A vertical lead screw raises the lamp of a disinfection robot. This part holds the screw's lower, fixed end to an upright mast. Datum: the screw's axis, with x to the right and y towards the mast.

- Bearings: two angular contact bearings, each 8 x 22 x 7 mm, stacked and held down from above by a plate with M4 screws at x = ±17.
- A 12 mm spacer on the screw passes up to the bearings from below.
- Mast face: at y = 27. Two M5 screws come through it in 5.5 mm holes at x = -18 and +17, and a 5 mm dowel stands 6 mm out of it at x = 5, all on one level.
- The screw's upper end runs in a bearing of its own, dowelled to the same mast.
- On the right the lift's carriage plate comes down past this part, with its edge at x = 26.
- A motor plate hangs underneath on M4 screws at x = -31, y = ±18; belt tension is set there.
- Thrust along the screw: up to 290 N.
- 300 a year, indoors.

The thrust is small; what matters is that the bearings stand square to the mast and return to the same place. I mill the block from 6061 plate and bore the seat from above, in line with the through hole.

The 22 mm seat is 13.7 mm deep, with a tolerance of +0/-0.1 mm. A seat of 14 mm, the nominal height of both bearings, wouldn't hold them: each may be 0.12 mm under its 7 mm, so the pair could lie 0.24 mm below the retaining plate. In the shallower seat the pair stands 0.06 to 0.4 mm proud, and the plate clamps it. Below the seat the shoulder, 4.3 mm thick and with a 19 mm bore, carries the outer ring and clears the 12 mm spacer. Its ring area is 97 mm², so 290 N presses with 3 MPa. Seat and shoulder make the block 18 mm thick.

The body reaches 40 mm left of the axis, which leaves 9 mm beyond the centres of the motor plate's threads, but only 24 mm right, which clears the carriage plate by 2 mm. The back face has two M5 threads 10 mm deep and a 7 mm deep dowel hole. The dowel sets the position sideways and in height, and the screws only clamp. But the block can turn on a single dowel: the screws have 0.25 mm of play in the mast's holes, which at 23 mm from the dowel is 0.6°. So they are tightened only when the lead screw's upper end sits in its own bearing and holds the block straight.

The part in FreeCAD (millimetres):

```python
"""Bearing housing. The screw's fixed end, about its axis."""

import FreeCAD as App
import Part
from FreeCAD import Vector

MAST_Y = 105
DOWEL_D = 5
DOWEL_L = 12
BEARING_DOWEL = 5
SCREW_Y = 78
BEARING_D, BEARING_W, BEARING_SHOULDER = 22, 7, 19  # 8 x 22 x 7 to ISO 15
BEARING_PROUD = 0.3  # of the nominal pair, so that the plate also clamps rings 0.12 under width; seat depth +0/-0.1
HOUSING_T = 18
HOUSING_X = (-40, 24)
HOUSING_FRONT = -24
HOUSING_BOLTS = (-18, 17)
RETAINER_PITCH = 17
MOTOR_SLOTS = (-31, 18)
PITCH = {3: 0.5, 4: 0.7, 5: 0.8, 6: 1, 8: 1.25, 12: 1.75}
CORE = {3: 2.5, 4: 3.3, 5: 4.2, 6: 5, 8: 6.8}
DOWN = Vector(0, 0, -1)
FORWARD = Vector(0, -1, 0)
SIDES = (-1, 1)


def drilled(d, depth, places, way):
    return [Part.makeCylinder(d / 2, depth, place, way) for place in places]


def tapped(d, depth, places, way):
    return drilled(d, depth, places, way) + drilled(CORE[d], depth + 3 * PITCH[d], places, way)


def seat(d, depth, place, way, lead=0.5):
    """A bore with a lead-in."""
    return drilled(d, depth, [place], way) + [Part.makeCone(d / 2 + lead, d / 2, lead, place, way)]


MOTOR_PLATE_POINTS = [(MOTOR_SLOTS[0], i * MOTOR_SLOTS[1]) for i in SIDES]
RETAINER_POINTS = [(i * RETAINER_PITCH, 0) for i in SIDES]

housing = Part.makeBox(
    HOUSING_X[1] - HOUSING_X[0],
    MAST_Y - SCREW_Y - HOUSING_FRONT,
    HOUSING_T,
    Vector(HOUSING_X[0], HOUSING_FRONT, 0),
)
front_corners = [
    e for e in housing.Edges
    if abs(e.CenterOfMass.y - HOUSING_FRONT) < 0.01 and abs(e.CenterOfMass.z - HOUSING_T / 2) < 0.01
]
housing = housing.makeFillet(5, front_corners)

cuts = drilled(BEARING_SHOULDER, HOUSING_T, [Vector(0, 0, HOUSING_T)], DOWN)
cuts += drilled(4, HOUSING_T, [Vector(x, y, HOUSING_T) for x, y in MOTOR_PLATE_POINTS + RETAINER_POINTS], DOWN)
cuts += seat(BEARING_D, 2 * BEARING_W - BEARING_PROUD, Vector(0, 0, HOUSING_T), DOWN)
cuts += tapped(5, 10, [Vector(x, MAST_Y - SCREW_Y, HOUSING_T / 2) for x in HOUSING_BOLTS], FORWARD)
cuts += drilled(DOWEL_D, DOWEL_L / 2 + 1, [Vector(BEARING_DOWEL, MAST_Y - SCREW_Y, HOUSING_T / 2)], FORWARD)
for tool in cuts:
    housing = housing.cut(tool)

result = housing
Part.show(result)
```
